Design the conductor that joins a wire clamp to a plug contact in a DIN rail surge protector. Positions are given as distance before the rail's front face, then height above the rail's middle.

- A clamp screw's tip bears on it from the front, at 22.5 mm before and 37 mm up, with 2500 N.
- A steel cage surrounds it there, from 32.5 to 41.5 mm up, with 8.6 mm between its legs. The cage's jaw starts 13.3 mm before the rail and presses a wire of up to 25 mm², about 7 mm thick, forward on to this part.
- The wire enters from above and must not pull out. The end wall is 43.5 mm up.
- The contact's tail, 3.4 mm wide, is welded to the front of this part from 19 to 24.1 mm up; the weld plane is 6.3 mm before the rail.
- Surge: 50 kA at the neutral and earth terminals, about 35,000 A²s; 40 kA at the line terminal.
- Three per product, 600,000 a year.

Clamp and contact lie at different depths, so the strap is a Z: a foot for the weld, a riser, and a tongue through the cage. I stamp it from copper in a progressive die and tin it.

It is 7 mm wide, which leaves 0.8 mm to each cage leg, and 1.2 mm thick. A surge warms its 8.4 mm² by 0.0051 x 35,000 / 8.4², under 3 K. The clamp force doesn't call for more thickness either: screw and wire press on opposite faces, so the tongue is squeezed rather than bent.

The riser's middle is 31 mm up, which keeps it 0.9 mm clear of the cage. The tongue ends at 41.8 mm, just past the cage's edge, so the jaw presses along its full length. Its rear face leaves 8 mm for the wire. Three grooves, 4 x 0.5 mm and 0.2 mm deep, are coined across the wire's direction to hold it against a pull. The bends have a 1 mm inside radius.

CAD program (FreeCAD, mm):

```python
"""Terminal strap. Its tongue is serrated where the cage presses the wire on it"""

import FreeCAD as App
import Part
from FreeCAD import Vector

SCREW_Z = 37
TONGUE_Y, RISER_Z, FOOT_Y, FOOT_Z = -21.9, 31, -5.7, 19
STRAP_W, STRAP_T, STRAP_R = 7, 1.2, 1
TIP_Y = TONGUE_Y - STRAP_T / 2
CAGE_L = 9
TOP_Z = SCREW_Z + CAGE_L / 2 + 0.3
SERRATION_L, SERRATION_W, SERRATION_PITCH = 4, 0.5, 2.5


def edges_at(shape, points):
    """The edges of a shape that have their middle at one of the points."""
    return [e for e in shape.Edges if any(e.CenterOfMass.distanceToPoint(p) < 1e-3 for p in points)]


# The edge view of the strip, with its bends still sharp
half = STRAP_T / 2
inner_bends = [Vector(0, FOOT_Y - half, RISER_Z - half), Vector(0, TONGUE_Y + half, RISER_Z + half)]
outer_bends = [Vector(0, FOOT_Y + half, RISER_Z + half), Vector(0, TONGUE_Y - half, RISER_Z - half)]
outline = [
    Vector(0, FOOT_Y + half, FOOT_Z),
    outer_bends[0],
    inner_bends[1],
    Vector(0, TONGUE_Y + half, TOP_Z),
    Vector(0, TONGUE_Y - half, TOP_Z),
    outer_bends[1],
    inner_bends[0],
    Vector(0, FOOT_Y - half, FOOT_Z),
]
edge = Part.Face(Part.makePolygon(outline + outline[:1]))
edge.translate(Vector(-STRAP_W / 2, 0, 0))

strap = edge.extrude(Vector(STRAP_W, 0, 0))
strap = strap.makeFillet(STRAP_R, edges_at(strap, inner_bends))
strap = strap.makeFillet(STRAP_R + STRAP_T, edges_at(strap, outer_bends))

for i in (-1, 0, 1):
    z = SCREW_Z + i * SERRATION_PITCH
    corner = Vector(-SERRATION_L / 2, TIP_Y + STRAP_T - 0.2, z - SERRATION_W / 2)
    strap = strap.cut(Part.makeBox(SERRATION_L, 1, SERRATION_W, corner))

result = strap
Part.show(result)
```
